A charger's post, 185 mm wide and 120 deep, is welded upright on a 6 mm steel base plate. Four equal braces stiffen the joint: two at the post's front face, one at the middle of each side.
- Datum: the corner between post and plate, where a weld runs along.
- The plate reaches 170 mm ahead of the post and 117 mm beside it. Each front brace stands on a strip 44 mm wide between cut-outs.
- A sheet cover lies 32.5 mm above the plate, and its edge at the post rests on the braces.
- Someone leaning on the charger puts 640 Nm on the foot. With anchors 260 mm apart, about 2.5 kN pushes the plate up 140 mm ahead of the post. At the post's front face 274 mm of plate width is solid, and 45 mm ahead of it only 158 mm.
- Outdoors at ground level; 8,000 a year.

Without braces the plate alone would yield 45 mm ahead of the post: 2,500 x 95 / (158 x 6² / 6) = 251 MPa, against the 235 that S235 bears. Sheet on edge cures this cheaply. One gusset is 4 mm thick and 32.5 mm high, of which the cut corner leaves 27.5 mm at the post. That has 4 x 27.5³ / 12 = 6,900 mm⁴, 1.4 times the 4,900 of the whole plate section there.

The height is all the cover allows. The top stays level for 30 mm, where the cover's edge rests on it, then slopes down as the bending moment falls. It ends 8 mm high, since a sharp point would burn away in welding. At 100 mm long, the same piece fits the front and the shorter sides of the plate.

The inner corner is cut off by 5 x 5 mm to pass over the weld between post and plate.

It is a flat laser-cut piece of the same steel as the post, welded in and coated with it.

CAD program (CadQuery, mm):

```python
"""Gusset."""

import cadquery as cq

SHEET = 1.5
BASE_H = 40
FOOT_T = 6
GUSSET_L = 100
GUSSET_T = 4

high = BASE_H - SHEET - FOOT_T
result = (
    cq.Workplane("XZ")
    .polyline([(5, 0), (GUSSET_L, 0), (GUSSET_L, 8), (30, high), (0, high), (0, 5)])
    .close()
    .extrude(GUSSET_T / 2, both=True)
)
```
